- White weather cover for one end of a pyramid-shaped housing on an outdoor rover. It sheds rain and carries nothing of the structure.
- The face slopes at 50°. Datum: middle of its lower edge, u level, v up the slope.
- Its ridges run from u ±253 at v 0 to u ±31.7 at v 501.
- Aluminium braces lie behind both edges. Strips 5 mm thick cover the edges from outside; they lie flat from 12 mm inside each ridge, measured level.
- Steel sleeves, 6.5 across and 8 long, stand between the brace and the screw heads outside the strip, at (±191.4, 85) and (±71.8, 356).
- A hollow collar covers the top from v 496 and has room up to v 502.
- An aluminium stiffener, 300 long, is bonded inside, near the lower edge, with 1 mm foam tape that takes up their unlike growth.
- Sun may heat it 40 K above assembly temperature. 10 a year.

The sleeves are 8 mm long and the strip takes 5, so the panel is 3 mm thick. ASA sheet stands sunlight and comes white, so it needs no paint. A router cuts the outline and the four holes in one go; a laser would melt the edges and drive hydrogen cyanide out of the ASA.

The edges keep 14 mm inside the ridges, clear of the strips' bend. That makes a trapezium 478 wide at the foot and 35 at the top, 501 long, which ends inside the collar.

Heat decides the holes. ASA grows about 0.07 mm per metre and kelvin more than the aluminium behind it. Over the 383 mm between the lower sleeves, 40 K makes 1.1 mm, or 0.55 on each side; with the growth up the slope it is just under 0.7. Holes of 8 mm leave 0.75 all round the sleeves. The sleeves carry the screws' preload, so the sheet can creep beneath the strips instead of buckling.

CAD program (CadQuery, mm):

```python
"""End panel."""

import math
import cadquery as cq

FOOT, FOOT_Z = (253, 362), 268  # half width and half length of the outer faces
APEX, APEX_Z = (34, 42), 647
PANEL_T, PANEL_TOP, PANEL_INSET = 3, 651, 14
RIDGE_SCREW_Z, RIDGE_SCREW_INSET = (333, 540), 24
RIDGE_SLEEVE_D, PANEL_SLEEVE_PLAY = 6.5, 1.5  # the sleeve seats on the brace round the nut's hole, and leaves the end panel room to grow in the sun
SIDES = (1, -1)

RISE = APEX_Z - FOOT_Z
SLOPE = math.hypot(RISE, FOOT[1] - APEX[1])


def flat_point(z, inset):
    """The point of the end face at height z, so far from the ridge."""
    k = (z - FOOT_Z) / RISE
    return FOOT[0] + k * (APEX[0] - FOOT[0]) - inset, k * SLOPE


def make_end_panel():
    edge = [flat_point(z, PANEL_INSET) for z in (FOOT_Z, PANEL_TOP)]
    screws = [flat_point(z, RIDGE_SCREW_INSET) for z in RIDGE_SCREW_Z]
    return (
        cq.Workplane("XY")
        .polyline(edge + [(-u, v) for u, v in edge[::-1]])
        .close()
        .extrude(PANEL_T)
        .edges("|Z")
        .fillet(1.5)
        .faces(">Z")
        .workplane(origin=(0, 0, 0))
        .pushPoints([(s * u, v) for u, v in screws for s in SIDES])
        .hole(RIDGE_SLEEVE_D + PANEL_SLEEVE_PLAY)
    )


result = make_end_panel()
```
